The mower needs a face at the front that shows its name and closes the gap above the bumper.

Everything is measured from the bumper's axis, in the middle of the machine. The bumper is a 41.3 mm round tube, and the panel rests on its upper front, leaning back 40 degrees from upright. Two stays stand behind it. Their outer faces are 289.3 mm to each side, and each has two M6 threads: 41 mm back and 43 up, and 72 mm back and 52 up. The frame's front rail lies behind, with its front face 59.6 mm back and its top 26.4 mm up.

Branches press on it with up to 100 N. It should come off with ordinary tools for cleaning. Sun, rain and scratches. 300 a year.

One folded sheet gives both the face and its fixing. The face is 584 mm wide, and a cheek folds back at each end and lies flat on the outside of a stay. Four screws enter from the sides, so the front stays clear for the name.

I choose 2.66 mm DC01, cut by laser, folded and painted. If the bumper gave no support at all, 100 N in the middle would bend the 131 mm high face with 14.5 N m, or 94 MPa, so branches won't dent it for good.

The bends have a 2.66 mm inside radius. The cheeks start 26 mm above the line where the face touches the tube, which keeps them off the bumper, and they taper back to the screws above the front rail. Their holes are 6.6 mm. The face's lower edge runs 3 mm past the line where it touches the tube, and is cut back by 2.5 mm between five short lands.

The model, in CadQuery:

```python
"""Name panel. The back of its face lies on XY with y up its slope; both cheeks fold back.

The origin is the middle of the line where the panel touches the bumper, 20.6 mm from the tube's axis.
The places of bumper, rail and screws are in the mower's coordinates: y to the rear, z up.
"""

import math
import cadquery as cq

T12 = 2.66
CLEAR = {3: 3.4, 4: 4.5, 5: 5.5, 6: 6.6, 8: 9, 10: 11, 12: 13.5, 16: 17.5}  # clearance holes
TUBE = 50.8
RAIL_Z = 425
FRONT_Y = -640
RAIL_TOP = RAIL_Z + TUBE / 2
BUMPER_D = 41.275
BUMPER_Y = -725
BUMPER_Z = 424
PANEL_W, PANEL_H, PANEL_LEAN, PANEL_NOTCH = 584, 131, 40, 26
PANEL_LANDS, PANEL_LAND_PITCH, PANEL_LAND_W = 5, 136, 16  # its lower edge is relieved between them
PANEL_BOLTS = [(-684, 467), (-653, 476)]


def polar(radius, degrees):
    return radius * math.cos(math.radians(degrees)), radius * math.sin(math.radians(degrees))


def rounded_block(width, top, radius):
    """A block from z = -120 up to top, with its two long upper edges rounded."""
    return (
        cq.Workplane("XY", origin=(0, 0, -120))
        .box(width, PANEL_H, 120 + top, centered=(True, False, False))
        .edges("|Y and >Z")
        .fillet(radius)
    )


PANEL_FACE = polar(1, 180 - PANEL_LEAN)
PANEL_PLANE = cq.Plane(
    origin=(0, BUMPER_Y + PANEL_FACE[0] * BUMPER_D / 2, BUMPER_Z + PANEL_FACE[1] * BUMPER_D / 2),
    xDir=(1, 0, 0),
    normal=(0, *PANEL_FACE),
)


def side_view(y, z):
    return PANEL_PLANE.toLocalCoords(cq.Vector(0, y, z)).toTuple()[1:]


half, bend = PANEL_W / 2, 2 * T12

sheet = rounded_block(PANEL_W, T12, bend).cut(rounded_block(PANEL_W - 2 * T12, 0, T12))

side = (
    cq.Workplane("YZ")
    .polyline([
        (PANEL_NOTCH, T12),
        (PANEL_NOTCH, -bend),
        side_view(-706, RAIL_TOP + 3),
        side_view(FRONT_Y + 8, RAIL_TOP + 3),
        (PANEL_H, -bend),
        (PANEL_H, T12),
    ])
    .close()
    .pushPoints([side_view(*spot) for spot in PANEL_BOLTS])
    .circle(CLEAR[6] / 2)
    .extrude(half, both=True)
)

# the lower edge, which lies on the bumper
lower_edge = (
    cq.Sketch()
    .polygon([
        (bend - half, PANEL_NOTCH),
        (bend - half, 6),
        (bend - half + 8, -3),
        (half - bend - 8, -3),
        (half - bend, 6),
        (half - bend, PANEL_NOTCH),
        (bend - half, PANEL_NOTCH),
    ])
    .push([((k - (PANEL_LANDS - 2) / 2) * PANEL_LAND_PITCH, -3 + 2.5 / 2) for k in range(PANEL_LANDS - 1)])
    .trapezoid(PANEL_LAND_PITCH - PANEL_LAND_W, 2.5, 30, mode="s")
    .reset()
)

panel = sheet.intersect(side).union(cq.Workplane("XY").placeSketch(lower_edge).extrude(T12))

result = panel
```
